- Holds the left ends of a lead screw and the guide shaft above it.
- Datum: screw axis in the plate's inner face; y rearward, z up, in mm.
- Screw bearing: 8 x 22 x 7, with a wave washer 0.6 high as fitted behind it.
- Shaft: 16 diameter at (3, 128), reaching 2.5 into the plate, M5 thread in its end.
- Floor at z = -48, with M5 bolts rising 12.5 at y = 1 and 45. Rear wall at y = 82, M4 at z = 35 and 130. Floor and wall are one sheet, with a radius of 2 inside the bend.
- Shield against y = -22, M3 at z = -22 and 26. The floor's lip also reaches y = -22, up to z = -30, and must stay clear.
- Sensor flag on the inner face, M3 at (7.25, 35.9) and (7.25, 45.9).
- Loads: 300 N fore and aft at screw and shaft, opposed; 120 N down at the shaft; 75 N along the screw.
- Room: 10.5 thick, up to z = 150.
- 300 a year.

The opposed 300 N forces, 128 mm apart, try to turn the plate in its own plane with 38 N m. A flat plate is stiff that way, and floor and wall both hold it. What matters is that both bores come from one set-up, so I mill it from 6061-T6 plate.

Thickness is 10 mm. The bearing and its washer take 7.6 mm, which leaves a 2.4 mm shoulder round a 17 mm opening. It also leaves 2.5 mm beside an M5 thread in the edge. All the floor, wall and shield screws enter edges, so no brackets are needed.

The shaft sits in a 2.5 mm deep seat and is drawn in by a countersunk M5 screw from outside. At the foot, the front edge steps back 1.5 mm to clear the lip. A 46 x 84 mm window behind the line from screw to shaft takes out about 0.1 kg. The plate is anodised, with its fits masked.

The model, in build123d:

```python
"""Left end plate.

The origin is the brief's datum, but x points rearward (the brief's y), y up (the brief's z) and z inward, so the plate lies from z = -10 to 0.
on_plate() takes y from the middle of the product and z from the desk.
"""

import math
from typing import NamedTuple
from build123d import *

FOOT_H = 17
THIN, SHEET, BEND_R = 1, 2, 2  # the two aluminium sheets, and the thicker one's bend radius
BASE_D = 500
BASE_H = 30
BASE_Z = FOOT_H + THIN
DECK_Z = BASE_Z + BASE_H
RISER_H = 52
RISER_Y = 188
PILLAR_PITCH = (316, 44)
FLOOR_Z = DECK_Z + RISER_H
PORT_D = 6.35
REAR_Y = BASE_D / 2
LAMP_Z = 257.5
LAMP_BORE = 6
ARM_Z = 235
AXIS_Y, SHAFT_Z, SCREW_Z = 165, 278, 150
PLATE_T = 10
PLATE_FRONT = 143
PLATE_TOP = 291
PLATE_WINDOW, PLATE_WINDOW_AT = (46, 84), (208, 226)
WALL_Y = REAR_Y - 3
LIP_GAP, WALL_SCREW_Z = 1.5, (185, 280)  # the end plates stand on the floor and against the wall, and clear the lip
SHIELD_Z = (121, 200)
SHIELD_SCREW_Z = (128, 176)
SHAFT_D = 16
SHAFT_SEAT = 2.5
X_BEARING = (8, 22, 7)
WAVE_GAP = 0.6
X_SEAT = X_BEARING[1] + 0.01
MOTOR = 42
MOTOR_PITCH = 31
MOUNT_SINK = 1
TENSION = 3
SLOT_HEAD = 6.5
SLOT_SINK = 6
TEETH = 30
BELT_PITCH = 2
BELT_L = 170
BELT_SPAN = (BELT_L - TEETH * BELT_PITCH) / 2
MOTOR_Y = AXIS_Y + BELT_SPAN
CARRIAGE_T = 36
LEG_T = 30
CARRIAGE_Y = AXIS_Y - LEG_T / 2
SHAFT_Y = CARRIAGE_Y + CARRIAGE_T / 2
SENSOR_REACH = 18.4
X_SENSOR_Z = -54
FLAG_T = 0.5
X_FLAG_HOLES = ((7.5, -4), (7.5, -14))
TAPS = {2: (0.4, 1.6), 3: (0.5, 2.5), 4: (0.7, 3.3), 5: (0.8, 4.2), 6: (1, 5), PORT_D: (0.907, 5.5), 8: (1.25, 6.8)}
CLEAR = {2: 2.2, 3: 3.4, 4: 4.5, 5: 5.5}
SINK = 2.28
POINT = math.tan(math.radians(31))
UP = (0, 0, 1)
LEFT = (-1, 0, 0)
RIGHT = (1, 0, 0)
FRONT = (0, -1, 0)
BACK = (0, 1, 0)


class Drilling(NamedTuple):
    """A hole in the face at that point, which looks that way. d and depth are the drill's."""

    at: tuple
    way: tuple
    d: float
    depth: float
    thread: float = 0
    thread_depth: float = 0
    sink: float = 0
    reamed: bool = False


def tapped(at, way, thread, depth):
    pitch, core = TAPS[thread]
    return Drilling(at, way, core, depth + 3 * pitch, thread, depth)


def countersunk(at, way, screw, depth):
    return Drilling(at, way, CLEAR[screw], depth, sink=round(SINK * screw, 1))


def facing(point, way=UP, x=None):
    """A plane at that point whose z points that way."""
    return Plane(origin=point, z_dir=way, x_dir=x or (RIGHT if not way[0] else UP if way[1] else BACK))


def put(point, way=UP, x=None):
    return facing(point, way, x).location


def grid(pitch, about=(0, 0)):
    return [(about[0] + i * pitch[0] / 2, about[1] + j * pitch[1] / 2) for j in (-1, 1) for i in (-1, 1)]


def lathe(outline):
    """The solid that an outline of (radius, z) sweeps about z."""
    return Solid.revolve(Face(Wire.make_polygon([(r, 0, z) for r, z in outline])), 360, Axis.Z)


def drill(holes):
    """Cuts the holes from the part that is being built."""
    tools = []
    for h in holes:
        r = h.d / 2
        mouth = [(h.thread / 2, 0), (h.thread / 2, -h.thread_depth), (r, -h.thread_depth)] if h.thread else [(h.sink / 2, 0), (r, r - h.sink / 2)] if h.sink else [(r, 0)]
        tools.append(lathe([(0, 0), *mouth, (r, -h.depth), (0, -h.depth - r * POINT)]).moved(put(h.at, h.way)))
    for tool in tools:
        add(tool, mode=Mode.SUBTRACT)


def seat(at, way, d, depth, lead_in=0.0):
    """Cuts a flat-bottomed bore, with a chamfer at its mouth."""
    mouth = [(d / 2 + lead_in, 0), (d / 2, -lead_in)] if lead_in else [(d / 2, 0)]
    add(lathe([(0, 0), *mouth, (d / 2, -depth), (0, -depth)]).moved(put(at, way)), mode=Mode.SUBTRACT)


def near(vertices, points):
    return [v for v in vertices if any(math.dist((v.X, v.Y), p) < 0.01 for p in points)]


PILLARS = grid(PILLAR_PITCH)
HEAD_BOLTS = [(x, RISER_Y + y) for x, y in PILLARS]


def on_plate(y, z, depth=0.0):
    """A place on an end plate, whose origin is the lead screw's axis in its inner face."""
    return (y - AXIS_Y, z - SCREW_Z, depth)


MOTOR_SCREWS = grid((MOTOR_PITCH, MOTOR_PITCH), (MOTOR_Y, SCREW_Z))
X_FLAG_AT = (AXIS_Y - FLAG_T / 2, ARM_Z + X_SENSOR_Z + SENSOR_REACH + 0.5)
X_FLAG_SCREWS = [(X_FLAG_AT[0] + y, X_FLAG_AT[1] + z) for y, z in X_FLAG_HOLES]


def plate_holes(side):
    """side: 1 for the right plate, -1 for the left."""
    middle, outward = side * PLATE_T / 2, (0, 0, side)
    holes = [
        *[tapped(on_plate(PLATE_FRONT, z, middle), LEFT, 3, 8) for z in SHIELD_SCREW_Z],
        *[tapped(on_plate(WALL_Y, z, middle), RIGHT, 4, 9.5) for z in WALL_SCREW_Z],
        *[tapped(on_plate(y, FLOOR_Z + SHEET, middle), FRONT, 5, 14.5) for x, y in HEAD_BOLTS if x > 0],
        countersunk(on_plate(SHAFT_Y, SHAFT_Z, side * PLATE_T), outward, 5, PLATE_T),
    ]
    lamp = Drilling(on_plate(PLATE_FRONT, LAMP_Z, middle), LEFT, LAMP_BORE, PLATE_WINDOW_AT[0] - PLATE_WINDOW[0] / 2 - PLATE_FRONT + 1, sink=LAMP_BORE + 0.6, reamed=True)
    return holes + ([lamp] if side > 0 else [tapped(on_plate(y, z), UP, 3, 6.5) for y, z in X_FLAG_SCREWS])


def bearing_depth(side):
    return X_BEARING[2] + WAVE_GAP * (side < 0)


def plate_outline():
    low, foot = FLOOR_Z + SHEET, PLATE_FRONT + LIP_GAP
    relief = [(PLATE_FRONT, SHIELD_Z[0] + 2 * LIP_GAP), (foot, SHIELD_Z[0])]
    corners = [on_plate(*c)[:2] for c in [(foot, low), (WALL_Y, low), (WALL_Y, PLATE_TOP), (PLATE_FRONT, PLATE_TOP), *relief]]
    with BuildSketch() as plate:
        Polygon(*corners, align=None)
        chamfer(near(plate.vertices(), corners[:2]), BEND_R + 0.5)
        fillet(near(plate.vertices(), corners[3:4]), 10)
        fillet(near(plate.vertices(), [corners[2], *corners[4:]]), 4.5)
        with Locations(on_plate(*PLATE_WINDOW_AT)):
            RectangleRounded(*PLATE_WINDOW, 8, mode=Mode.SUBTRACT)
    return plate.sketch


def mount_track():
    """In the right plate only: the motor mount rests and slides in it while the belt is set."""
    with BuildSketch() as track:
        with Locations(on_plate(MOTOR_Y - MOTOR / 2 - TENSION, SCREW_Z)):
            RectangleRounded(2 * MOTOR, MOTOR + 0.2, 4.2, align=(Align.MIN, Align.CENTER))
    return track.sketch


side = -1

inward = (0, 0, -side)
with BuildPart() as plate:
    extrude(plate_outline(), amount=PLATE_T, dir=(0, 0, side))
    seat((0, 0, 0), inward, X_SEAT, bearing_depth(side), 0.4)
    seat((0, 0, 0), inward, X_BEARING[1] - 5, PLATE_T)
    seat(on_plate(SHAFT_Y, SHAFT_Z), inward, SHAFT_D + 0.02, SHAFT_SEAT, 0.4)
    drill(plate_holes(side))
    if side > 0:
        extrude(mount_track(), amount=MOUNT_SINK, dir=UP, mode=Mode.SUBTRACT)
        # Slots for the motor's screws, which set the belt
        for width, depth in ((CLEAR[3], PLATE_T), (SLOT_HEAD, SLOT_SINK)):
            with BuildSketch(Plane.XY.offset(PLATE_T)):
                with Locations(*[on_plate(y, z) for y, z in MOTOR_SCREWS]):
                    SlotCenterToCenter(TENSION, width)
            extrude(amount=-depth, mode=Mode.SUBTRACT)

result = plate.part
```
